- Houses the compression springs that help lift a robot's arm, and swings ±16° as the arm leans.
- Origin at the swing axis, which is y; the pull rod leaves along +x.
- Swings on two Ø40 pins, which end at y = ±131, in bushes Ø48 × 17.5 with 2 mm collars. The cheeks that hold the pins face each other at y = ±150.
- Springs Ø252 outside. Their moving seat is Ø254, and its front travels from x = −104 to x = 72. The rod's nut and stud stand behind it, to x = −147 at rest.
- A front plate closes the case at x = 355: eight M12 on Ø300, spigot Ø266 × 4.
- Spring force 11 to 30 kN, pushing on the front plate.
- The seat must be held against the springs while the rod is pinned or freed.
- Dusty hall; 1,000 a year.

Thirty kilonewtons sound like a lot, but spread over the ring of wall they come to about 3 MPa, even through the bush holes. Strength does not set the wall. I make it 13 mm, in plain cast iron, sand-cast lying with one core for the spring room. Weight does little harm here, behind the shoulder.

The bore is Ø260, which clears the seat by 3 mm a side and stays 1 mm inside the pin ends. Outside, the barrel is Ø286 and the front flange 290 across its flats, which leaves 5 mm to each cheek. The flange is an octagon, so that the eight M12 find metal in its corners.

Two bosses carry the bush collars, with 0.2 mm of play to each cheek. The rear is open by Ø76 for the rod's nut. Around that hole are four M6 threads for a cover and two M12 threads for the bolts that hold the seat against the springs.

The model, in CadQuery:

```python
"""Balancer case."""

import math
import cadquery as cq

LEAD_IN = 0.5
RELIEF = 5
CHEEK_GAP = 150
CASE_R, CASE_BORE_R, CASE_FRONT, CASE_REAR = 143, 130, 355, -150
BUSH_D = 48
BUSH_COLLAR = 2


def spaced(count, first=0):
    return tuple(first + k * 360 / count for k in range(count))


def polar(r, angle):
    return r * math.cos(math.radians(angle)), r * math.sin(math.radians(angle))


def outline(points):
    """A polygon through (u, v) or (u, v, corner radius)."""
    sketch = cq.Sketch().polygon([p[:2] for p in [*points, points[0]]])
    for p in points:
        if len(p) > 2:
            corner = cq.selectors.NearestToPointSelector((p[0], p[1], 0))
            sketch = sketch.reset().vertices(corner).fillet(p[2])
    return sketch.reset()


def turned(points):
    """Revolves a profile of (place along x, radius[, corner radius]) about the x axis."""
    return cq.Workplane("XZ").placeSketch(outline(points)).revolve(360, (0, 0, 0), (1, 0, 0))


def octagon(flat, corner):
    """A square of half width flat whose corners are cut off at the distance corner."""
    short = corner * math.sqrt(2) - flat
    return [(flat, -short), (flat, short), (short, flat), (-short, flat), (-flat, short), (-flat, -short), (-short, -flat), (short, -flat)]


CASE_BOLTS = [polar(150, middle + angle) for middle in spaced(4, 45) for angle in (-12, 12)]
CASE_BOSS = CHEEK_GAP - BUSH_COLLAR - 0.2
REAR_BOLT_R = 52

# case body, front flange and trunnion bosses
case = turned([
    (CASE_REAR, 0),
    (CASE_REAR, 67.2),
    (CASE_REAR + 2, 68),
    (CASE_REAR + 4, 112, 20),
    (CASE_REAR + 40, CASE_R, 40),
    (CASE_FRONT, CASE_R),
    (CASE_FRONT, 0),
])
flange = (
    cq.Workplane("YZ", origin=(CASE_FRONT - 40, 0, 0))
    .polyline(octagon(CASE_R + 2, 165))
    .close()
    .extrude(40)
    .edges("|X")
    .fillet(30)
)
trunnions = cq.Workplane("XZ").circle(88 / 2).extrude(CASE_BOSS, both=True)
case = case.union(flange).union(trunnions)

# bore, with the front pilot
pilot_r = CASE_BORE_R + 3
case = case.cut(turned([
    (CASE_REAR - 10, 0),
    (CASE_REAR - 10, 38),
    (CASE_REAR + 16, 38),
    (CASE_REAR + 16, 104, 12),
    (CASE_REAR + 38, CASE_BORE_R, 12),
    (CASE_FRONT - 8, CASE_BORE_R),
    (CASE_FRONT - 8, pilot_r),
    (CASE_FRONT - LEAD_IN, pilot_r),
    (CASE_FRONT, pilot_r + LEAD_IN),
    (CASE_FRONT, 0),
]))

# front plate bolts: M12 threads with the first turns drilled away
bolt_hole = (
    cq.Workplane("XZ")
    .polyline([
        (0, 1),
        (7.5, 1),
        (7.5, -RELIEF),
        (6, -RELIEF - 0.9),
        (6, -32),
        (5.1, -32),
        (5.1, -42),
        (0, -42 - 0.3 * 10.2),
    ])
    .close()
    .revolve(360, (0, 0, 0), (0, 1, 0))
    .val()
)
case = case.cut(
    cq.Workplane("YZ", origin=(CASE_FRONT, 0, 0))
    .pushPoints(CASE_BOLTS)
    .eachpoint(lambda loc: bolt_hole.moved(loc), useLocalCoordinates=True)
)

# rear cover screws
rear = cq.Workplane("YZ", origin=(CASE_REAR, 0, 0))
case = case.cut(rear.pushPoints([polar(REAR_BOLT_R, a) for a in spaced(4, 45)]).circle(6 / 2).extrude(19))

# jacking holes: two bolts here hold the spring seat while the rod pin goes in or out
case = case.cut(rear.pushPoints([polar(REAR_BOLT_R, a) for a in spaced(2)]).circle(12 / 2).extrude(21))

# bush seats
bush_seats = (
    cq.Workplane("XY")
    .polyline([
        (0, -CASE_BOSS),
        (BUSH_D / 2 + LEAD_IN, -CASE_BOSS),
        (BUSH_D / 2, -CASE_BOSS + LEAD_IN),
        (BUSH_D / 2, CASE_BOSS - LEAD_IN),
        (BUSH_D / 2 + LEAD_IN, CASE_BOSS),
        (0, CASE_BOSS),
    ])
    .close()
    .revolve(360, (0, 0, 0), (0, 1, 0))
)
case = case.cut(bush_seats)

result = case
```
